Twenty of these plates, all alike, form the evaporator of a water chiller. Every second one is turned half round in its plane. Water and boiling refrigerant flow in alternate gaps between them.

- Quantity: 60,000 a year.
- Pitch of the stack: 2 mm. Plates are furnace-brazed with copper foil, and every joint between them must close to a few hundredths of a millimetre.
- Ports, from the plate's centre: x ±23, y ±84, 16 mm bore. One side carries water, the other refrigerant.
- Each gap must be open to one fluid and sealed from the other.
- Exchange area: at least 0.25 m² over the 18 plates that have a fluid on both faces.
- Covers: a flat sheet of 78 × 200 mm lies under the first plate; one of 76 × 198 mm lies in the last, 2 mm above its underside. The rooms between these covers and the plates stay dry: at each cover, two brazed rings, 22 mm across with a 14 mm bore and 1.5 mm thick, shut off the refrigerant ports.
- Pressure: 16 bar of refrigerant when the machine stands warm, with none on the water side.
- Media: water, 15% glycol, R407C.

One pressing has to make both kinds of channel. At 60,000 a year a press tool pays, and 0.5 mm stainless 316 resists the water and survives the furnace.

The two ports on one side are raised 1.5 mm, so they touch the next plate and shut that gap to their fluid. Turning the next plate half round swaps the sides.

The plate is a tray with a flat floor of about 76 × 198 mm. Less ports and corners that is about 140 cm², and × 18 = 0.25 m². Its 6.5 mm rim flares by 15.5°: at 2 mm pitch the rims stand 2 × sin 15.5° = 0.53 mm apart, which leaves 0.03 mm for braze beside the 0.5 mm sheet.

Eleven chevrons, also 1.5 mm high, cross those of the turned neighbour and are brazed where they touch. Fifteen dimples support the ends. No unsupported flat exceeds 11 mm: 0.75 × 1.6 × 5.5² / 0.5² = 145 MPa. A 14 mm flat would reach 235 MPa, above the yield of annealed sheet.

The part in build123d (millimetres):

```python
"""Channel plate. A tray whose flared rim nests in the next. Two raised ports shut its channel off from one fluid."""

from math import cos, radians, tan
from build123d import *

X = Vector(1, 0, 0)
Y = Vector(0, 1, 0)
Z = Vector(0, 0, 1)
CUT, BOTH = Mode.SUBTRACT, (1, -1)
EVAP_PORTS = (46, 168)
PLATE_W = 79
PLATE_L = 201
PLATE_R = 16.5
PLATE_T = 0.5
PLATE_PITCH = 2
PLATE_RIM = 6.5
PLATE_FLARE = 15.5
CHEVRONS, CHEVRON_PITCH, CHEVRON_SPAN, CREST_W, PORT_LAND = 11, 12, 69, 3, 22
DIMPLES = [*[(0, y) for y in (-77, -62, 87)], *[(s * x, y) for s in BOTH for x, y in ((5, -90), (9, -70), (32, 62), (19, 69), (6, 76), (9, 94))]]
PLATE_BORE = 16
PLATE_GAP = PLATE_PITCH - PLATE_T


def across(axis, where):
    """The sketch plane square to X (y, z), Y (x, z) or Z (x, y)."""
    return Plane.YZ.offset(where) if axis == X else Plane.XZ.offset(-where) if axis == Y else Plane.XY.offset(where)


def outline(plane, points):
    """A sketch through corners (u, v) or (u, v, radius)."""
    with BuildSketch(plane) as sketch:
        Polygon(*[p[:2] for p in points], align=None)
        for u, v, r in (p for p in points if len(p) == 3):
            fillet(sketch.vertices().sort_by_distance((u, v, 0))[0], r)
    return sketch.sketch


def rounded(plane, w, h, r=0, spots=((0, 0),)):
    with BuildSketch(plane) as sketch:
        with Locations(*spots):
            RectangleRounded(w, h, r) if r else Rectangle(w, h)
    return sketch.sketch


def drafted(place, w, h, r, length, draft, mode=Mode.ADD):
    """A rounded pad or pocket that narrows along its place's z."""
    less = length * tan(radians(draft))
    loft([rounded(Plane(place), w, h, r), rounded(Plane(place).offset(length), w - 2 * less, h - 2 * less, r and r - less)], ruled=True, mode=mode)


def rods(d, places, lo, hi, mode=Mode.ADD):
    """Cylinders along the z of each place."""
    with Locations(*[(p if isinstance(p, Location) else Pos(p)) * Pos(0, 0, (lo + hi) / 2) for p in places]):
        Cylinder(d / 2, abs(hi - lo), mode=mode)


def holes(d, places, lo=-6, hi=0.5):
    rods(d, places, lo, hi, CUT)


PLATE_PORTS = [(s * EVAP_PORTS[0] / 2, k * EVAP_PORTS[1] / 2) for s in BOTH for k in BOTH]  # the two raised ports, then the two flat ones


def chevron(z, y, grow):
    half, rise, w = CHEVRON_SPAN / 2 + grow, 0.5, CREST_W / 2 + 1.12 * grow
    return outline(across(Z, z), [(x, y + 8 - rise * abs(x) + side * w) for side in BOTH for x in (-half * side, 0, half * side)])


def plate_room(z, height):
    """The room above one face of a plate: its underside at z = 0, its top at the thickness."""
    gap, flank = PLATE_GAP, 2.6
    wall = z / cos(radians(PLATE_FLARE)) - z * tan(radians(PLATE_FLARE))
    with BuildPart() as part:
        drafted(Pos(0, 0, z), PLATE_W - 2 * wall, PLATE_L - 2 * wall, PLATE_R - wall, height, -PLATE_FLARE)
        fillet(part.edges().group_by(Axis.Z)[0], 2 - z)
        with Locations(*[(*p, z + gap / 2) for p in PLATE_PORTS[:2]]):
            Cone(PORT_LAND / 2 + flank, PORT_LAND / 2, gap, mode=CUT)
        for y in ((k - CHEVRONS // 2) * CHEVRON_PITCH for k in range(CHEVRONS)):
            loft([chevron(z, y, flank), chevron(z + gap, y, 0)], ruled=True, mode=CUT)
        with Locations(*[(*p, z + gap / 2) for p in DIMPLES]):
            Cone(CREST_W / 2 + flank, CREST_W / 2, gap, mode=CUT)
    return part.part


under, over = (plate_room(z, PLATE_RIM) for z in (0, PLATE_T))
with BuildPart() as part:
    add(under)
    add(over, mode=CUT)
    holes(PLATE_BORE, PLATE_PORTS, 0, PLATE_RIM)

result = part.part
```
